The nozzle of a crop-spraying drone breaks liquid into drops by flinging it off a spinning disc. Design that disc.

Take the underside of the nozzle body as datum; it is 56 mm across. A 4 mm spindle comes down through it, with a flat 1.5 mm from its axis. The spindle has a shoulder, 5 mm across, 6 mm below the datum, an M4 thread from 10.5 mm down, and ends at 17 mm. A lock nut, 7 mm across flats and 5 mm high, holds the disc and should not stick out below it.

A fixed tube, 5 mm across and leaning 10 degrees toward the axis on its way down, lets the liquid out 14 mm from the axis, 7.4 mm below the datum. Each disc gets 0.5 to 0.75 litres a minute of crop chemicals and must spread it evenly round its edge. It turns at 10,000 rpm with 0.015 N m available. Hirers will break some, so it should be cheap. Volume is 600 a year.

Liquid landing near the middle has to reach the edge in equal shares. The disc is therefore a cup with a flat floor under the feed tube and a sloping wall. Twenty-four grooves, 1.2 mm wide, lead up the wall to the rim.

Cutting those grooves in every disc would be dear, so it is injection moulded, split at the rim. Acetal resists the chemicals and is light on the small motor.

The rim is 54 mm across and runs 2 mm below the nozzle body. At 10,000 rpm it moves at 28 m/s, which stresses the plastic by only about 1 MPa.

A central boss, 5.5 mm long, is clamped between the spindle's shoulder and the nut. Its 4.1 mm hole has a flat, so the drive does not depend on friction. The shoulder bears on only 7 mm² of acetal, which yields at about 60 MPa, so more than some 400 N would sink it into the boss: the nut is tightened only until the disc has no play. The nut sits in a recess underneath and ends 0.5 mm above the disc's lowest face.

CAD program (CadQuery, mm):

```python
"""Spray disc. The underside of the nozzle body, the brief's datum, is at z = -33; down is -z."""

import cadquery as cq

NOZZLE_H = 33
DISC_HUB_TOP, DISC_HUB_LOW, DISC_LOW, DISC_GROOVES, DISC_BLEND = -39, -44.5, -50, 24, 1.1


def outline(points):
    """A closed outline; a third number rounds that corner."""
    corners = [p[:2] for p in points]
    shape = cq.Sketch().polygon([*corners, corners[0]])
    for x, y, *radius in points:
        if radius:
            shape = shape.reset().vertices(cq.selectors.NearestToPointSelector((x, y, 0))).fillet(radius[0])
    return shape.reset()


def turned(profile):
    return cq.Workplane("XZ").placeSketch(outline(profile)).revolve(360, (0, 0, 0), (0, 1, 0))


def across(points, width):
    """A side outline, extruded evenly to both sides."""
    return cq.Workplane("XZ").polyline(points).close().extrude(width / 2, both=True)


def disc_outside():
    return turned([(0, DISC_HUB_LOW), (6.5, DISC_HUB_LOW, DISC_BLEND), (7, DISC_LOW, 2), (15, DISC_LOW, 3),
                   (26.9, -NOZZLE_H - 3), (27, -NOZZLE_H - 2), (0, -NOZZLE_H - 2)])


def disc_room():
    """The cup of the disc, with its grooves and the flatted hole for the shaft."""
    rim, floor = -NOZZLE_H - 2, DISC_LOW + 2
    groove = across([(15, floor + 0.3), (25.3, rim), (23, rim), (15, floor + 3)], 1.2)
    room = turned([(0, DISC_HUB_TOP), (4.1, DISC_HUB_TOP), (4.3, DISC_HUB_LOW + 2, DISC_BLEND),
                   (8.4, DISC_HUB_LOW + 2, 2.5), (9, floor, DISC_BLEND), (14, floor, DISC_BLEND),
                   (24.6, rim), (0, rim)])
    for i in range(DISC_GROOVES):
        room = room.union(groove.rotate((0, 0, 0), (0, 0, 1), (i + 0.5) * 360 / DISC_GROOVES))

    depth = DISC_HUB_TOP - DISC_HUB_LOW
    flat = cq.Workplane("XY", origin=(2.55, 0, DISC_HUB_LOW)).rect(2, 5).extrude(depth)
    shaft = cq.Workplane("XY", origin=(0, 0, DISC_HUB_LOW)).circle(2.05).extrude(depth).cut(flat)
    return room.union(shaft)


result = disc_outside().cut(disc_room())
```
